- Drives a thin spinning rod that pulls balls into a robot.
- Datum: the inner face of the side plate that carries the rod; distances run inwards.
- Rod: 4.9 mm, round and without a flat. Its bush stands 1 mm proud of the plate, and this part may run against it.
- Motor pinion: module 0.8, 18 teeth, 20° pressure angle, from 1 to 5 mm, centre distance 29.6 mm.
- The motor's face is at 15 mm; a rubber sleeve on the rod begins at 20 mm.
- The motor turns at 7500 rpm, the rod should turn at about 2400 rpm. Peak torque on the rod 0.077 N·m.
- Runs dry; must come off for a new sleeve. One needed a year.

At 29.6 mm between centres and module 0.8, the gear has 56 teeth, and the rod turns at 7500 × 18 / 56 = 2410 rpm. The tooth force is only 0.077 / 0.0224 = 3.4 N. A 3 mm face is enough, and it fits within the pinion's 4 mm with room for end play.

I turn and hob it from aluminium, which keeps the spinning mass low, and anodise it for dry running.

The rod has no flat, so a set screw must grip it: 0.077 / 0.00245 = 31 N at its surface, well within one M3 screw. The screw needs depth, so a boss 14 mm in diameter and 6 mm long stands on the inner side. With 0.3 mm of play at the bush, the boss ends 10.3 mm from the plate, short of the motor's face. The 4.97 mm bore slides over the rod.

The model, in CadQuery:

```python
"""Rod gear. z = 0 is the boss's free end, 10.3 mm from the side plate, and z runs outwards, toward the plate."""

import math
import cadquery as cq

ROD_GEAR = (0.8, 56)
PRESSURE_ANGLE, BACKLASH, BOSS_D, BOSS_L = 20, 0.08, 14, 6
ROD_GEAR_W = 3
ROD_BORE = 4.97


def spur(module, teeth, plane):
    """Involute teeth, the first on +x."""
    pitch = module * teeth / 2
    base, root, tip = pitch * math.cos(math.radians(PRESSURE_ANGLE)), pitch - 1.25 * module, pitch + module

    def involute(r):
        pressure = math.acos(min(1, base / r))
        return math.tan(pressure) - pressure

    def polar(r, angle):
        return r * math.cos(angle), r * math.sin(angle)

    def flank(r, tooth, side):
        half = (math.pi * module / 2 - BACKLASH) / (2 * pitch) + involute(pitch) - involute(r)
        return polar(r, 2 * math.pi * tooth / teeth + side * half)

    outline = plane.moveTo(*flank(root, 0, -1))
    for k in range(teeth):
        outline = (
            outline.threePointArc(flank(pitch, k, -1), flank(tip, k, -1))
            .threePointArc(polar(tip, 2 * math.pi * k / teeth), flank(tip, k, 1))
            .threePointArc(flank(pitch, k, 1), flank(root, k, 1))
            .threePointArc(polar(root, 2 * math.pi * (k + 0.5) / teeth), flank(root, (k + 1) % teeth, -1))
        )
    return outline.close()


gear = spur(*ROD_GEAR, cq.Workplane("XY", origin=(0, 0, BOSS_L))).extrude(ROD_GEAR_W)
cross_hole = cq.Workplane("XZ", origin=(0, 0, BOSS_L / 2)).circle(3 / 2).extrude(-BOSS_D)

result = (
    cq.Workplane("XY")
    .circle(BOSS_D / 2)
    .extrude(BOSS_L)
    .union(gear)
    .faces("<Z")
    .workplane(origin=(0, 0, 0))
    .hole(ROD_BORE)
    .cut(cross_hole)
)
```
